Two cheeks clamp the foot of a subsoiler's 32 mm thick leg and hold its digging point. Positions are from the front clamping bolt, an M20, along and square to the point's 27° slope. A second bolt, M16, is 74 mm rearward and 7 mm below. The point's underside lies 50 mm above the datum and its cutting edge 368 mm ahead; it rests on a seat 33 mm wide and 8 mm thick, welded between the cheeks from 70 to 240 mm ahead, with 13 mm screw holes 156 and 213 mm ahead. A stone at the tip puts 11.4 kN m about the front bolt, shared by both cheeks. They run in abrasive soil, and 1,800 are needed a year.

A cheek is a cantilever from two bolts, most heavily bent at the front one. I cut it by laser from 12 mm S355, which welds to the seat. It is 425 mm long and 89 mm deep at the front bolt, and tapers to 8 mm at the nose, since the moment falls toward the tip. Its straight upper edge is flush with the seat, so the point lies on both.

At the front bolt's hole, 5.7 kN m over 14,700 mm³ makes about 390 MPa. That is above the 355 MPa yield at the edge, but below the 7.4 kN m or so that would bend the whole section. The taper makes weaker places at the seat's two screw holes, not counting the point, which is only screwed on. They set the height of the lower corner 215 mm ahead. With that corner 12 mm above the datum, 4.8 kN m at the front one, 213 mm ahead, over the 6,800 mm³ of both cheeks and the seat makes about 700 MPa, and 3.9 kN m bends the whole section, so the cheeks bend there. At the rear one, 156 mm ahead, 6.6 kN m over 11,900 mm³ makes about 550 MPa, and 6.7 kN m bends the whole section, so almost nothing is in hand. I therefore put the corner 9 mm lower, 3 mm above the datum. That gives 10,300 mm³ and about 470 MPa at the front hole, where it takes 5.8 kN m to bend the whole section, and 15,400 mm³ and about 430 MPa at the rear one, where it takes 8.6 kN m. Level with the datum, the corner would make the cheeks stronger still, but the parked machine would then stand on it instead of on its points. A slight set after the worst strike is still possible and has to be tested.

The holes, 20.5 and 16.5 mm, are drilled in line through the welded pair, so that both cheeks share the load. Lower corners have an 8 mm radius.

CAD program (FreeCAD, mm):

```python
"""Shoe cheek."""

import FreeCAD as App
import Part
from FreeCAD import Vector

SIDE_T = 12
CORNER_R = 8
HEEL_AT, SEAT_B = (74, -7), 50
CHEEK = ((160, SEAT_B), (90, -56), (-215, 3), (-265, 42), (-265, SEAT_B))  # the third corner keeps it deep at the seat's screw holes
CLOSE_HOLE = {16: 16.5, 20: 20.5}
SHOE_HOLES = [((0, 0), CLOSE_HOLE[20]), (HEEL_AT, CLOSE_HOLE[16])]

outline = Part.makePolygon([Vector(x, y, 0) for x, y in CHEEK + CHEEK[:1]])
part = Part.Face(outline).extrude(Vector(0, 0, SIDE_T))

uprights = [e for e in part.Edges if e.BoundBox.ZLength > SIDE_T / 2]
uprights.sort(key=lambda e: e.CenterOfMass.y)
part = part.makeFillet(CORNER_R, uprights[:2])

for (x, y), d in SHOE_HOLES:
    part = part.cut(Part.makeCylinder(d / 2, SIDE_T, Vector(x, y, 0)))

result = part
Part.show(result)
```
